- Protects the glass vacuum seal under a drinking bottle, and is what the bottle stands on.
- The bottle's foot is 71.78 mm across from 17 to 25.5 mm above the table. There a step to 73 mm begins, which is the stop.
- Inside, the bottle's bottom comes down to 5 mm above the table between radii of 8 and 16 mm. A tucked edge ends at 33.9 mm radius, 13 mm up.
- It must stay on for life, and no wash water may collect inside.
- A waterproof adhesive disc, 30 × 0.2 mm, is on hand to shut any opening underneath. It must not rub on the table.
- The bottle goes into a 75 mm cup holder.
- Wet tables, hand washing, daily knocks.
- 100,000 needed a year.

Knocks and water suggest the metal of the bottle itself: 304 sheet, 0.4 mm, drawn twice, restruck to size the bore, and powder coated outside.

The bore is 71.70 mm, 0.04 mm a side under the foot. If the foot gave nothing, that would stretch the cup by 0.11%, about 220 MPa. The straight wall grips for some 8 mm, with its rim against the step, and epoxy laid on the tucked edge seals the wedge below the seat. Outside it is 72.5 mm, just within the body.

Pressed onto a closed foot, the cup would trap air, so a 1.5 mm vent is pierced in the middle. The adhesive disc then shuts it. The floor is raised 1 mm there, which keeps the disc 0.8 mm off the table. Around this recess runs a flat standing ring, about 47 to 55 mm across, and from it the wall sweeps up with radii of 6 and 25 mm.

The model, in CadQuery:

```python
"""Base cup."""

import math

import cadquery as cq

SHEET = 0.4  # thickness of the stainless sheet
BASE_R, BASE_H = 36.25, 25.5
HEEL_R, HEEL_Z = 31, 10
RECESS_R, RECESS_H = 23, 1  # inside the standing ring
VENT_D = 1.5  # lets the air out as the base cup is pressed on
BASE_CUP = [
    (0, RECESS_H, 0),
    (RECESS_R - 3 * RECESS_H, RECESS_H, 3),
    (RECESS_R, 0, 3),
    (HEEL_R, 0, 6),
    (BASE_R, HEEL_Z, 25),
    (BASE_R, BASE_H, 0),
]


def skin(rows, inset=0):
    """The line through the rows, with its corners rounded, moved to its left by inset.

    Gives the first point, then the start, middle and end of each arc, then the last point.
    """
    corners = [cq.Vector(x, z) for x, z, _ in rows]
    ways = [(b - a).normalized() for a, b in zip(corners, corners[1:])]

    def place(point, way):
        return (point.x - inset * way.y, point.y + inset * way.x)

    points = [place(corners[0], ways[0])]
    for corner, row, u, v in zip(corners[1:-1], rows[1:-1], ways, ways[1:]):
        radius = row[2]
        half = u.getAngle(v) / 2
        trim = radius * math.tan(half)
        middle = corner + (v - u).normalized() * (radius / math.cos(half) - radius)
        points += [
            place(corner - u * trim, u),
            place(middle, (u + v).normalized()),
            place(corner + v * trim, v),
        ]
    points.append(place(corners[-1], ways[-1]))
    return points


def trace(profile, points):
    """Draw lines and arcs through the points of a skin."""
    profile = profile.lineTo(*points[1])
    for i in range(1, len(points) - 1, 3):
        start, middle, end = points[i : i + 3]
        if i > 1:
            profile = profile.lineTo(*start)
        profile = profile.threePointArc(middle, end)
    return profile.lineTo(*points[-1])


def pressing(rows):
    """A round wall of sheet, which lies to the left of its skin."""
    outer = skin(rows)
    inner = skin(rows, SHEET)[::-1]
    profile = trace(cq.Workplane("XZ").moveTo(*outer[0]), outer)
    profile = trace(profile.lineTo(*inner[0]), inner)
    return profile.close().revolve(360, (0, 0, 0), (0, 1, 0))


vent = cq.Workplane("XY").circle(VENT_D / 2).extrude(BASE_H)
cup = pressing(BASE_CUP).cut(vent)

result = cup
```
